Three of these carry the sheet roof of a machine cabinet, one at each end and one in the middle (360 a year). Sizes run from the cabinet's front face and from the floor.

- In front is a 40 mm square steel rail. Its rear face is at 259 mm and its top at 1558.5 mm.
- At the rear is another 40 mm square steel rail, from 1140 to 1180 mm deep, with its top at 1518.5 mm.
- The roof's underside lies at 1558.5 mm. At the rear it bends down into a bevel, with an inside radius of 4 mm; the two flat faces would meet 1159 mm from the front.
- Roof, extraction hood and duct put up to 200 N on one bearer, spread along it.
- The whole frame is welded and painted.

The rear rail's top is exactly 40 mm below the roof, so a 40 mm square tube can lie on that rail and butt against the front one, with its top flush under the sheet. No notch or bracket is needed.

I saw it to 899 mm. It then runs from 259 to 1158 mm: 18 mm of it rests on the rear rail, and it stops 1 mm short of the bevel's corner, where the bend has dropped by only 0.1 mm.

S235 tube with a 2 mm wall is enough. Over the free span of 881 mm, 200 N gives a moment of 200 × 0.881 / 8 = 22 N m. With a section modulus of about 3,470 mm³ that is 6 MPa, and the sag is about 0.1 mm. The ends are square and are welded to both rails.

The model, in OpenSCAD:

```openscad
// Roof bearer. The origin is the middle of its front end, 259 mm behind the
// cabinet's front face and 1538.5 mm above the floor; x runs to the rear, z up.

$fn = 96;

DEPTH = 1200;
TUBE = 40;
TUBE_WALL = 2;
REAR_POST_Y = DEPTH - 40;
TOP_RAIL_Y = 239;
eps = 0.01;

length = REAR_POST_Y - 2 - TOP_RAIL_Y - TUBE / 2;

module centred(w, h, radius) {
    offset(r = radius)
        square([w - 2 * radius, h - 2 * radius], center = true);
}

// Hollow section from the origin along x: w wide in y, h high in z.
module box_tube(w, h, wall, length) {
    rotate([90, 0, 90])
        difference() {
            linear_extrude(length)
                centred(w, h, 2 * wall);
            translate([0, 0, -eps])
                linear_extrude(length + 2 * eps)
                    centred(w - 2 * wall, h - 2 * wall, wall);
        }
}

box_tube(TUBE, TUBE, TUBE_WALL, length);
```
